- End frame with two legs for a parcel drone. A box 286 mm wide hangs between the legs, from 44 to 176 mm above ground, and drops straight down.
- Datum: middle of the frame at ground level, seen from outside (x, height).
- Hub underside: height 269.5.
- Two 24 mm bosses at (±41, 254) must pass. A plate behind carries them, with M3 screws at (±14, 256) and (±41, 229).
- Shaft bushes, 10 mm seats: (±160, 79).
- M3 screws: hook posts (±157, 37), (±182, 26); side blocks (±171, 98) and (±171, 116); lid stop (±9, 196).
- Servo case 40.4 x 20, upright, centred at (177, 153.9); ear holes 49.5 x 10.
- Leads pass at (0, 211.5) through a rubber grommet, 10 mm inside, which sits in a 12 mm hole.
- Hard landing: 61 N up each leg. Grass, gravel, dry.
- 10 a year.

One flat plate can be both legs and the beam between them. I rout it from 3 mm phenolic laminate in one set-up, so that servo and bushes keep their distance, and ream the bush seats.

The legs are 40 mm wide and start at x = 151, which leaves the box 8 mm on each side. Their feet are round, so they slide sideways on grass; forward, the plate's 3 mm edge stands across the way and can catch. The underside at 190 mm leaves 14 mm over the lid for its stop. The top ends at 269 mm, just clear of the hub.

Two notches 32 mm wide let the bosses through. Below them 48 mm of height remains, and a landing load 130 mm out gives 61 x 130 / 1,010 mm³ = 7.9 MPa.

The servo window, 20.6 x 41 mm, leaves strips of 15.7 and 3.7 mm. That is the leg's weakest place against a forward scrape, and needs a test.

The model, in OpenSCAD:

```openscad
// Far arch.

$fn = 96;

M3_CLEAR = 3.2;
CORNER = 1.6;  // least inside radius of routed and milled outlines
ARM_Z = 287;  // arm axes above the ground
CLAMP_H = 15.5;
PLATE_T = 2;
DECK_W = 126;
LOWER_Z = ARM_Z - CLAMP_H - PLATE_T;
RAIL_X = 41;
RAIL_Z = LOWER_Z - CLAMP_H;
ARCH_T = 3;
ARCH_TOP = LOWER_Z - 0.5;  // clear of the hub, so that only the plate behind, with the bosses, places the frame
LEG_IN = 151;
LEG_OUT = 191;
ARCH_UNDER = 190;
SHOULDER_Z = 182;
SHOULDER_R = 35;
SHOULDER_TURN = 86;
NOTCH_W = 32;
YOKE_HOLES = [for (p = [[14, 256], [RAIL_X, 229]], s = [1, -1]) [s * p.x, p.y]];
BLOCK_L = 26;
BLOCK_T = 8;
BLOCK_WIDE = 18;
SIDE_X = 175;
SIDE_TO = 120;
BLOCK_X = SIDE_X - BLOCK_T / 2;
BLOCK_Z = SIDE_TO - BLOCK_L / 2;
TAB_T = 3;
TAB_BLOCK_H = 19;
TAB_PLAY = 2;  // the parcel is lifted so much further, for the hooks to snap under it
BOX_H = 132;
BOX_Z = 44;
TAB_Z = BOX_Z + BOX_H + TAB_PLAY;
TAB_SCREW_Z = TAB_Z + TAB_T + TAB_BLOCK_H - BLOCK_T / 2;
SERVO_X = 177;  // output axis
SERVO_Z = 164;
SERVO_L = 40.4;
SERVO_W = 20;
SERVO_AXIS = 10.1;
SERVO_HOLES = [49.5, 10];
SERVO_MID = SERVO_L / 2 - SERVO_AXIS;
SHAFT_X = 160;
SHAFT_Z = 79;
BUSH_SEAT = 10;
FRONT_POST = [157, 37];
REAR_POST = [182, 26];
PORT_Z = 211.5;
PORT_D = 12;

function polar(r, angle) = r * [cos(angle), sin(angle)];

function arc(centre, r, from, to, steps = 48) =
    [for (i = [0:steps]) centre + polar(r, from + (to - from) * i / steps)];

SHOULDER_END = [LEG_OUT - SHOULDER_R, SHOULDER_Z] + polar(SHOULDER_R, SHOULDER_TURN);
FLANK = [DECK_W / 2, ARCH_TOP] - SHOULDER_END;
FLANK_R = (FLANK * FLANK) / (2 * (FLANK * polar(1, SHOULDER_TURN)));
FLANK_CENTRE = SHOULDER_END + polar(FLANK_R, SHOULDER_TURN);
FLANK_TO = atan2(FLANK_CENTRE.y - ARCH_TOP, FLANK_CENTRE.x - DECK_W / 2);
FLANK_STEPS = 48;

foot = (LEG_OUT - LEG_IN) / 2;
under_r = 5;

module holes(places, d) {
    for (p = places) translate(p) circle(d = d);
}

module half_outline() {
    polygon(concat(
        [[0, ARCH_UNDER]],
        arc([LEG_IN - under_r, ARCH_UNDER - under_r], under_r, 90, 0),
        arc([LEG_IN + foot, foot], foot, 180, 360),
        arc([LEG_OUT - SHOULDER_R, SHOULDER_Z], SHOULDER_R, 0, SHOULDER_TURN),
        // hollow flank, from the shoulder up to the deck
        [for (i = [1:FLANK_STEPS - 1])
            FLANK_CENTRE - polar(FLANK_R, SHOULDER_TURN + (FLANK_TO - SHOULDER_TURN) * i / FLANK_STEPS)],
        [[DECK_W / 2, ARCH_TOP], [0, ARCH_TOP]]
    ));
}

module half_plate() {
    difference() {
        half_outline();
        // rail notch, open at the top
        hull()
            for (s = [1, -1])
                translate([RAIL_X, LOWER_Z + s * (LOWER_Z - RAIL_Z)]) circle(d = NOTCH_W);
        holes([[SHAFT_X, SHAFT_Z]], BUSH_SEAT);
        holes([
            FRONT_POST,
            REAR_POST,
            [BLOCK_X, BLOCK_Z - BLOCK_WIDE / 2],
            [BLOCK_X, BLOCK_Z + BLOCK_WIDE / 2],
            [BLOCK_WIDE / 2, TAB_SCREW_Z]
        ], M3_CLEAR);
    }
}

module servo_cutout() {
    offset(r = CORNER)
        square([SERVO_W + 0.6 - 2 * CORNER, SERVO_L + 0.6 - 2 * CORNER], center = true);
    holes([for (x = [-1, 1], y = [-1, 1]) [x * SERVO_HOLES[1] / 2, y * SERVO_HOLES[0] / 2]], M3_CLEAR);
}

linear_extrude(height = ARCH_T)
    difference() {
        union() {
            half_plate();
            mirror([1, 0]) half_plate();
        }
        translate([SERVO_X, SERVO_Z - SERVO_MID]) servo_cutout();
        holes(YOKE_HOLES, M3_CLEAR);
        holes([[0, PORT_Z]], PORT_D);
    }
```
